Please design the post that a watch clasp's cover latches onto. Datum is the centre of its seat on the bottom blade, z up, x toward the hinge.

The seat is 0.6 mm sheet of stainless 316 with a 2.1 mm hole. When shut, the floor of the cover's housing lies from z = 0.9 to 1.5, with a 4.1 mm hole on the axis. Two hooks, 1.0 mm thick, rest on that floor in a space 1.2 mm high. Their edges stand 0.7 mm from the axis when latched and 1.5 mm when released. Below, a ramp 0.75 mm high, at 25° to the axis, cuts each edge back by 0.35 mm at the underside. Above them, an opening 2.6 mm wide reaches up to z = 3.7.

The cover swings off about a pin at x = 28.2, z = -11.0. The bracelet pulls the floor toward +x with up to 200 N, and the post must take that, not the hooks. Closing must push the hooks aside. Salt water; 60,000 a year.

The post does two jobs at two heights. A conical collar, 4.6 mm across at the foot and 3.2 mm at the top, takes the side pull in the floor's hole, with 0.15 mm of play at the lower rim. The floor leaves along a path that leans about 23°, so the cone slopes at 25° to let it go.

That slope turns 200 N into 200 × tan 25° = 93 N of lift. The hooks hold it under a 2.2 mm head, which overlaps each by 0.4 mm and clears them by 0.4 mm when released. The 1.3 mm neck carries 93 / 1.33 = 70 MPa.

The neck is only 1.2 mm long. The cover can therefore lift just 0.25 mm before the hooks meet the head, and 0.4 mm of collar stays in the floor. The domed top parts the hooks on closing.

Every feature is round, so it is turned from 316 bar in one chucking. A 2.0 mm spigot centres it for welding.

The model, in FreeCAD:

```python
"""Latch stud. Domed head on a conical collar; the spigot locates it on the boss of the bottom blade."""

from math import asin, degrees, radians, tan
import FreeCAD as App
import Part
from FreeCAD import Vector

PLAY = 0.1
BUTTON = Vector(3.25, 52.9, 0)
PLATE_T = 1.0
HOUSING_T = 0.6
HOUSING_GAP = PLATE_T + 2 * PLAY
FLOOR_HOLE = 4.1
STUD_D = 2.2
STUD_NECK = 1.3
DOME_H = 0.7
SPIGOT_D, SPIGOT_L = 2.0, 0.5
COLLAR_SLOPE, COLLAR_GAP = 25, 0.15                                   # it leans as the cover rises about the blades' hinge
BOSS_Z = 50.8
NECK_Z1 = BUTTON.y + HOUSING_GAP / 2 + PLAY / 2 - BOSS_Z
NECK_Z0 = NECK_Z1 - HOUSING_GAP                                       # a short neck keeps the floor on the collar when the pull lifts the cover
FOOT_R = FLOOR_HOLE / 2 - COLLAR_GAP + (BUTTON.y - HOUSING_GAP / 2 - HOUSING_T - BOSS_Z) * tan(radians(COLLAR_SLOPE))
COLLAR_R = FOOT_R - NECK_Z0 * tan(radians(COLLAR_SLOPE))
STUD_H = NECK_Z1 + DOME_H
DOME_R = (STUD_D**2 / 4 + DOME_H**2) / (2 * DOME_H)

spigot = Part.makeCylinder(SPIGOT_D / 2, SPIGOT_L, Vector(0, 0, -SPIGOT_L))
collar = Part.makeCone(FOOT_R, COLLAR_R, NECK_Z0)
neck = Part.makeCylinder(STUD_NECK / 2, HOUSING_GAP, Vector(0, 0, NECK_Z0))
dome = Part.makeSphere(
    DOME_R,
    Vector(0, 0, STUD_H - DOME_R),
    Vector(0, 0, 1),
    degrees(asin((DOME_R - DOME_H) / DOME_R)),
    90,
    360,
)

stud = collar.multiFuse([spigot, neck, dome]).removeSplitter()

result = stud
Part.show(result)
```
